- One part has to clamp a pump's outer shell to its PTFE valve block and also hold down the glass cylinder that stands in the block.
- Datum: top of the shell's deck, which has a 26.2 mm hole.
- Block's neck: M24 × 1.5, threaded from 2.5 to 11.5 mm above the datum, where it ends.
- Glass: 16.1 mm across, with a bead 20 mm across from 12 to 15 mm. On the bead lies a 16 × 2 mm O-ring, to be squeezed to 1.6 mm.
- Room: 41 mm across up to 10 mm, 40 mm above that. From 16.5 mm upward a moving sleeve leaves 35.6 mm. The part is fitted and tightened from above. After that an M3 lock screw comes in through the shell's wall, 5.5 mm above the datum, and ends 17.5 mm from the axis.
- A 100 N pull on the plunger lifts the deck against it. The glass pushes up with about 10 N of piston drag, and with up to 38 N if 2 bar gets under its foot and under the seal in the block's neck, which is 19.3 mm across and bears on the bead from below.
- Dry side of the pump, reagent vapour, steam at 121 °C.
- 10,000 a year.

Clamping two things with one nut works only if one of them can give. Here the flange lands hard on the deck, and the glass is held through the O-ring. The lip above the bead is at 16.6 mm, which leaves the ring 1.6 mm and squeezes it by a fifth, whatever the tightening torque. The inside steps in at 12 mm, 0.5 mm above the neck's end, so the nut cannot bottom on the neck first.

The flange is 38 mm across, 1.5 mm clear of the recess all round, and spreads the 100 N over the deck. Above it a 30 mm hexagon, 34.6 mm over its corners, leaves 3.2 mm all round for a tube spanner. The lock screw, fitted later, ends 0.2 mm short of the corners.

The lip's 16.5 mm bore clears the glass by 0.2 mm, so that tightening does not load it sideways.

PP is strong enough for these forces and stands steam. The nut is injection moulded on a core that unscrews. Flange, lip and upper wall are 2.5 mm thick, and the hexagon has 3 mm over the thread at its flats.

The model, in CadQuery:

```python
"""Block nut. Clamps the lower body on the block, and presses the cylinder onto its floor through an O-ring."""

import cadquery as cq

DRAFT = 0.57
WALL = 2
PLAY = 0.2
PRESS = 0.1
GLAND_GAP = 1.6
BLOCK_Z, BLOCK_D, BLOCK_H = 16, 38, 53
NECK_D = 24
NECK_H = 14
SOCKET_D, SOCKET_H = 16, 16
BODY_Z = 26
BODY_H = 45.5
BODY_WALL = 2.5
BLOCK_NUT_AF, BLOCK_NUT_H = 30, 12  # for a tube spanner
BEAD_D, BEAD_Z, BEAD_H = 20, 16.5, 3  # the block nut holds the glass down by this bead
HOUSING_Z = BODY_Z + BODY_H
FLOOR_Z = BLOCK_Z + BLOCK_H + NECK_H - SOCKET_H
PAD_Z = FLOOR_Z + BEAD_Z + BEAD_H


def turned(points):
    """A solid turned about Z from a closed outline of (radius, height) points."""
    return cq.Workplane("XZ").polyline(points).close().revolve(360, (0, 0), (0, 1))


bore, room, shoulder, lip = (SOCKET_D + PRESS) / 2 + PLAY, BEAD_D / 2 + 0.6, BLOCK_NUT_H + WALL, PAD_Z + GLAND_GAP - HOUSING_Z
top = lip + BODY_WALL

nut = (
    cq.Workplane("XY")
    .polygon(6, BLOCK_NUT_AF, circumscribed=True)
    .extrude(shoulder, taper=DRAFT)
    .rotate((0, 0, 0), (0, 0, 1), 30)
    .union(cq.Workplane("XY").circle(BLOCK_D / 2).extrude(BODY_WALL))  # a flange backs the lower body's deck
    .union(turned([(0, 0), (room + BODY_WALL + 0.3, 0), (room + BODY_WALL, top), (0, top)]))
    .cut(turned([(0, 0), (NECK_D / 2, 0), (NECK_D / 2, BLOCK_NUT_H), (room + 0.1, BLOCK_NUT_H), (room, lip), (bore, lip), (bore, top), (0, top)]))
)

result = nut
```
